Two of these stand opposite each other on the steel jacket of a shock absorber and carry its preload collar; we need 120,000 a year. The jacket is 46.5 mm across with a 1.8 mm wall. For each lug it has two 3.5 mm holes, 8 mm apart along the damper's axis. Take the point midway between them as datum.

The collar's skirt is 47.2 mm inside and 53.2 mm outside. A hollow of 4 mm radius in its edge rests on the lug's upper end, 8 mm above datum. In the end settings a stop tooth stands as near as 3.7 mm to one side of the lug's centre line. The spring presses down with 4,700 N, shared by both lugs. The collar is turned under load, in mud.

Each lug takes 2,350 N along the damper, just outside the jacket's surface. I blank it from 3 mm S355 strip, then curve it to the jacket and emboss it in one stroke.

- **Outline:** 16 mm long and 6.5 mm wide, with fully round ends. The 3.25 mm end radius settles in the 4 mm hollow, and the sides clear the stop tooth by 0.45 mm.
- **Thickness:** 3 mm puts 2.65 mm of the lug under the skirt when the collar is centred.
- **Fixing:** a ball punch sinks two dimples 0.9 mm deep, 8 mm apart, and raises a projection under each. The tips drop into the jacket's holes and set the lug level. Their shoulders fuse with the rims as ring welds of about 12.5 mm² each.

Shear in the two welds is 2,350 / 25 = 94 MPa, which leaves room for uneven sharing. The lug is painted with the jacket.

CAD program (CadQuery, mm):

```python
"""Cam lug. As welded: each projection's tip stands in a hole of the jacket, and its shoulder has collapsed and fused with the rim all round."""

import cadquery as cq

TUBE_D = 42.4
JACKET_T = 1.8
WELD_HOLE_D = 3.5
LUG_L = 16
LUG_W = 6.5
LUG_T = 3
DIMPLE_R, DIMPLE_DEPTH, DIMPLE_PITCH = 1.7, 0.9, 8
RAW_PLAY = 0.5
JACKET_BORE = TUBE_D + RAW_PLAY
JACKET_D = JACKET_BORE + 2 * JACKET_T


def lug_strip():
    """Strip curved to the jacket. A ball punch sinks each dimple, and raises a weld projection under it."""
    strip = (
        cq.Workplane("YZ", origin=(0, 0, -JACKET_D / 2))
        .circle(JACKET_D / 2 + LUG_T)
        .circle(JACKET_D / 2)
        .extrude(LUG_L, both=True)
        .intersect(
            cq.Workplane("XY", origin=(0, 0, -JACKET_D / 2))
            .box(2 * LUG_L, 2 * LUG_W, JACKET_D, centered=(True, True, False))
        )
    )
    punch = cq.Workplane("XY", origin=(0, 0, LUG_T - DIMPLE_DEPTH + DIMPLE_R)).rarray(DIMPLE_PITCH, 1, 2, 1)
    return (
        strip
        .union(punch.sphere(DIMPLE_R + LUG_T, angle2=-50))
        .cut(punch.sphere(DIMPLE_R))
    )


jacket = (
    cq.Workplane("YZ", origin=(0, 0, -JACKET_D / 2))
    .circle(JACKET_D / 2)
    .extrude(LUG_L, both=True)
)
weld_holes = (
    cq.Workplane("XY")
    .rarray(DIMPLE_PITCH, 1, 2, 1)
    .circle(WELD_HOLE_D / 2)
    .extrude(LUG_T / 2, both=True)
)
outline = cq.Workplane("XY").slot2D(LUG_L, LUG_W).extrude(2 * LUG_T, both=True)

result = lug_strip().cut(jacket.cut(weld_holes)).intersect(outline)
```
